- Keeps the magnets of a servo motor's rotor in place should their bond weaken, and catches chips.
- Inside it: two rows of ten magnets, 21 long each, 33.5 across their crowns. Each weighs 3.3 g, with its centre about 15 mm from the axis.
- At each end of the magnets: a plate 33.4 across and 2 thick. Overall length over the plates: 46.
- Outside it: stationary teeth with a 34.8 bore. At least 0.3 mm of air must remain all round.
- Speed: 6000 rpm.
- The magnets' field has to cross it to the teeth without being shorted from pole to pole.
- It goes on last, along the axis, over bonded magnets.
- Quantity: 100,000 a year.

Between magnet crowns and teeth there is 0.65 mm per side, and 0.3 of it must stay air. The sleeve has to be thin and non-magnetic, which points to drawn and annealed 304 tube, simply cut to length.

At 6000 rpm a magnet pulls outward with 0.0033 × 0.015 × 628² = 20 N. Ten in a row put 200 / 2π = 32 N into the wall. With a 0.2 wall over 21 mm that is 8 MPa, a small part of what 304 stands.

An outside diameter of 34 leaves 0.4 of air. The bore is then 33.6, with 0.05 per side over the crowns for adhesive and 0.1 over the plates, so it slides on without scraping.

It is 46 long, so it covers both end plates and leaves no magnet edge open.

CAD program (build123d, mm):

```python
"""Magnet sleeve."""

from build123d import *

layers = 84
sheet_t = 0.5
stack_z = 15.5
stack_l = layers * sheet_t
stack_end = stack_z + stack_l
plate_t = 2
sleeve_d, sleeve_t = 34, 0.2


def level(z):
    return Plane.XY.offset(z)


core_z, core_end = stack_z - plate_t, stack_end + plate_t
outside = sleeve_d
bore = sleeve_d - 2 * sleeve_t
z = 0
length = core_end - core_z

with BuildPart() as body:
    with BuildSketch(level(z)):
        Circle(outside / 2)
        Circle(bore / 2, mode=Mode.SUBTRACT)
    extrude(amount=length)

result = body.part
```
